We need a guard that keeps a robot's wiring off a spinning hollow shaft. Two joints of each arm use it, so 300 a year.

Take the reducer's output face as datum. The reducer's bore is 29 mm and runs back 49 mm to the end of the belt pulley. That shaft turns at up to 3750 rpm, while the guard turns slowly with the output. The output face has a recess 37 mm across and 2 mm deep round the bore. The link bolted on that face closes over the recess and has a 28.2 mm hole through an 8 mm web.

A 16 mm bundle of greased leads passes through and twists as the joint turns. Plugs of 10 × 6 mm must also pass during repairs. The guard has to come out once the link is off.

Leads rub on this part whenever the joint moves, so I turn it from acetal rod, which is slippery and doesn't cut insulation.

The outside is 28 mm, which leaves 0.5 mm all round to the spinning bore. A 1.5 mm wall gives a 25 mm passage, ample for the 16 mm bundle and the plugs. A collar of 36.8 × 2 mm fills the recess in the output face. The link traps it there, so the tube needs no screws and lifts out when the link is off.

On the link's side a nose runs 8 mm through the web and covers the hole's metal edge. The other end reaches 51 mm from the datum, 2 mm past the pulley, so the leads leave the tube clear of anything that spins. All end edges have small chamfers.

The part in build123d (millimetres):

```python
"""Large tube."""

import math
from itertools import pairwise
from typing import NamedTuple
from build123d import *

class Reducer(NamedTuple):
    """Strain wave unit. Heights count from the face that its case is bolted on, toward the output. A flat unit has its pilot on a neck round the output."""
    case: float
    case_ring: float
    flange: float
    output: float
    output_ring: float
    top: float
    screw: int
    thread: float
    gear: float
    hollow: float
    shaft: float
    tail: float
    neck: float = 0


class Pulley(NamedTuple):
    """HTD pulley with one flange, which is also its hub. With a hollow, it is bolted to the end of a hollow shaft."""
    teeth: int
    pitch: int
    bore: float
    width: float
    flange: float
    hub: float
    hollow: float = 0

    @property
    def radius(self):
        return self.teeth * self.pitch / math.tau - PITCH_LINE[self.pitch]


J2_X, J2_Z = 76, 295  # shoulder, from the foot of J1
HEADING = -22
LEAN = 45
LEAD_IN = 0.5
PITCH = {2.5: 0.45, 3: 0.5, 4: 0.7, 5: 0.8, 6: 1, 8: 1.25, 10: 1.5}
SIZE_25 = Reducer(case=110, case_ring=102, flange=16, output=85, output_ring=77, top=26, screw=4, thread=10, gear=63.5, hollow=29, shaft=38, tail=17)
SHAFT_COLLAR = 6
WEB = 8
PITCH_LINE = {5: 0.57, 3: 0.38}  # HTD 5M and 3M: over the tips
LARGE_PULLEY = Pulley(teeth=32, pitch=5, bore=SIZE_25.shaft, width=11, flange=54, hub=6, hollow=SIZE_25.hollow)
COLLAR, COLLAR_RIM, TUBE_WALL = 2, 4, 1.5  # cable tubes
CUSHION = 1.5
CLIP_WIDTH = 10
CLIP_REACH = 7.5
TRUNK_CLIP = 15
ARM_CLIP = 13
J1_SEAT = 198
PANEL_Z = 50
J2_SEAT = 76  # near faces of turret and elbow, from the arm's middle plane
ARM_WEB = 110
ARM_DECK = 107
ARM_CLIP_X = (64, 272)


def far(y, x=0, z=0):
    """Plane that looks toward +y; its coordinates are x and -z."""
    return Plane((x, y, z), (1, 0, 0), (0, 1, 0))


BASE = Location()
TURRET = Rot(0, 0, HEADING)
ARM = TURRET * Pos(J2_X, 0, J2_Z) * Rot(0, -LEAN, 0)
DOWN = Align.CENTER, Align.CENTER, Align.MAX


class Tapped(NamedTuple):
    plane: Plane
    spots: tuple
    size: int
    depth: float
    through: bool = False

    @property
    def drilled(self):
        return self.depth + 3.5 * PITCH[self.size]

    def cut(self):
        with Locations(self.plane), Locations(*self.spots):
            Cylinder(self.size / 2, self.depth + self.through * 2.5 * PITCH[self.size], align=DOWN, mode=Mode.SUBTRACT)
            Cylinder((self.size - PITCH[self.size]) / 2, self.drilled, align=DOWN, mode=Mode.SUBTRACT)


def machine(*features):
    for feature in features:
        feature.cut()


def turned(profile, plane=Plane.XY):
    """Body of revolution about the plane's normal, through points (radius, height)."""
    with BuildPart() as solid:
        with BuildSketch(Plane(plane.origin, plane.x_dir, -plane.y_dir)):
            with BuildLine():
                Polyline(*profile, close=True)
            make_face()
        revolve(axis=Axis(plane.origin, plane.z_dir))
    return solid.part


class Clip(NamedTuple):
    """Cushioned P-clip: its screw stands at the plane's origin, and the bundle runs along the plane's y."""
    plane: Plane
    d: float

    def bundle(self, run=0):
        return tuple(self.plane.from_local_coords((-self.d / 2 - CLIP_REACH, run, self.d / 2 + CUSHION)))

    def holes(self, *studs):
        """For its own screw, and for earth studs on the same lug."""
        return Tapped(self.plane, ((0, 0), *studs), 4, 8)


PAD = ARM_DECK + 4
BASE_CLIP = Clip(Plane((-TRUNK_CLIP / 2 - CLIP_REACH, 56, PANEL_Z + TRUNK_CLIP / 2 + CUSHION), (-1, 0, 0), (0, 0, -1)), TRUNK_CLIP)
TURRET_CLIP = Clip(far(35, 130, 280), TRUNK_CLIP)
ARM_CLIPS = [Clip(Plane((x, -PAD, ARM_CLIP / 2 + CLIP_REACH), (0, 0, 1), (0, -1, 0)), ARM_CLIP) for x in ARM_CLIP_X]
TOWER_FLOOR = J1_SEAT + SIZE_25.top + WEB


class Turned(NamedTuple):
    """A turned piece along z: its outside and its bore, each as points (diameter, z) with z rising."""
    outside: tuple
    bore: tuple = ()

    def body(self):
        inner = self.bore or ((0, self.outside[0][1]), (0, self.outside[-1][1]))
        return turned([(d / 2, z) for d, z in (*self.outside, *inner[::-1])])


def stepped(start, *steps, edge=LEAD_IN, bore=False):
    """Points for steps (diameter, end), with a chamfer on each edge that stands out."""
    points, way = [], 1 if bore else -1
    for k, (d, end) in enumerate(steps):
        proud = [(not 0 <= j < len(steps) or way * (steps[j][0] - d) > 2.5 * edge) and d > 0 for j in (k - 1, k + 1)]
        points += [(d + 2 * way * edge, start), (d, start + edge)] if proud[0] else [(d, start)]
        points += [(d, end - edge), (d + 2 * way * edge, end)] if proud[1] else [(d, end)]
        start = end
    first, last = (sum(1 for d, _ in steps[:1] if d == 0), sum(1 for d, _ in steps[-1:] if d == 0))
    return tuple(points[first:len(points) - last])


def bored(start, *steps, edge=LEAD_IN):
    return stepped(start, *steps, edge=edge, bore=True)


def turned_piece(shape, *features):
    with BuildPart() as piece:
        add(shape.body())
        machine(*features)
    return piece.part


def cable_tube(r, length, web=WEB):
    """z = 0 at the collar, which lies in the output's face; the nose lines the hole in the link."""
    outside = r.hollow - 1
    return Turned(stepped(-web, (outside, 0), (r.hollow + 2 * COLLAR_RIM - 0.2, COLLAR), (outside, length), edge=0.3), bored(-web, (outside - 2 * TUBE_WALL, length)))


TUBE_END = SHAFT_COLLAR + LARGE_PULLEY.hub + LARGE_PULLEY.width + 2  # under the seat
LARGE_TUBE = cable_tube(SIZE_25, SIZE_25.top + TUBE_END)


def rounded_off(vector, digits=3):
    return [round(v, digits) for v in vector]


def along(at, x=0, y=0, z=0):
    """A direction of the frame at, in the product."""
    return rounded_off(at.x_axis.direction * x + at.y_axis.direction * y + at.z_axis.direction * z, 5)


def way(body, frame, *corners):
    return [(body, (frame * Pos(corner)).position) for corner in corners]


def runs(corners):
    return [b - a for (_, a), (_, b) in pairwise(corners)]


def strand(line, wide, slot):
    """The way of the cable that runs at slot beside a bundle's line; wide is the bundle's x at the start."""
    heads, corners = [run.normalized() for run in runs(line)], []
    side = wide * slot[0] + heads[0].cross(wide) * slot[1]
    for (body, point), come, go in zip(line, heads[:1] + heads, heads + heads[-1:]):
        mitre = (come + go).normalized()
        corners.append((body, point + side - come * (side.dot(mitre) / come.dot(mitre))))
        side -= mitre * 2 * side.dot(mitre)
    return corners


def in_clip(body, frame, clip, way_in):
    return way(body, frame, clip.bundle(-way_in * CLIP_WIDTH / 2), clip.bundle(way_in * CLIP_WIDTH / 2))


OVER_WEB = ARM_WEB + 12.5
UNDER_MOTOR = TOWER_FLOOR + 17
TRUNK_SLOTS = {"J1": ((9, -9), (-1, -7)), "J2": ((-1.5, -5.2), (2.7, -5.6)), "J3": ((-3.2, 5), (-6.2, 0.2)), "J4": ((0.7, 5.9), (-2.5, -1.1)), "J5": ((1.4, -1.8), (-5.3, -3.2)), "J6": ((-0.5, 2.1), (6.1, 0.9)),
               "air": ((4.3, 4.1), (5.2, -2.8)), "earth": ((2.7, 1.3),), "battery": ((-5.9, 3.1),)}
ARM_SLOTS = {"J3": ((-3.6, 3.7), (-5.4, 0.4)), "J4": ((0.1, 5.1), (-2.1, -0.8)), "J5": ((-0.1, -5.1), (-3.7, -3.9)), "J6": ((1.6, -0.2), (5.4, 0.1)), "air": ((3.8, 3.5), (3.6, -3.6)), "earth": ((-0.8, 2),)}
RISER = TURRET_CLIP.bundle()[:2]
TO_BASE = [*in_clip("upper arm", ARM, ARM_CLIPS[0], 1), *way("upper arm", ARM, (54, ARM_CLIPS[0].bundle()[1], 0), (36, -OVER_WEB, 0), (0, -OVER_WEB, 0), (0, 4 - J2_SEAT - SIZE_25.top, 0)),
           *way("turret", TURRET, (J2_X, TUBE_END - J2_SEAT, J2_Z), (J2_X, -5, J2_Z), (*RISER, J2_Z + 24)), *in_clip("turret", TURRET, TURRET_CLIP, 1),
           *way("turret", TURRET, (*RISER, UNDER_MOTOR), (0, 0, UNDER_MOTOR), (0, 0, TOWER_FLOOR - WEB - 4)),
           *way("base", BASE, (0, 0, J1_SEAT - TUBE_END), (0, 0, PANEL_Z)), *in_clip("base", BASE, BASE_CLIP, 1)]
UP_ARM = Vector(along(ARM, z=1))


def inner(name, k=0):
    """From the base's clip to the upper arm's first; the leads that go so far close up in J2's tube."""
    trunk, arm = (strand(TO_BASE, UP_ARM, slots[name][k]) for slots in (TRUNK_SLOTS, TRUNK_SLOTS | ARM_SLOTS))
    return [corner if corner[0] == "upper arm" else other for corner, other in zip(arm, trunk)][::-1]


result = turned_piece(LARGE_TUBE)
```
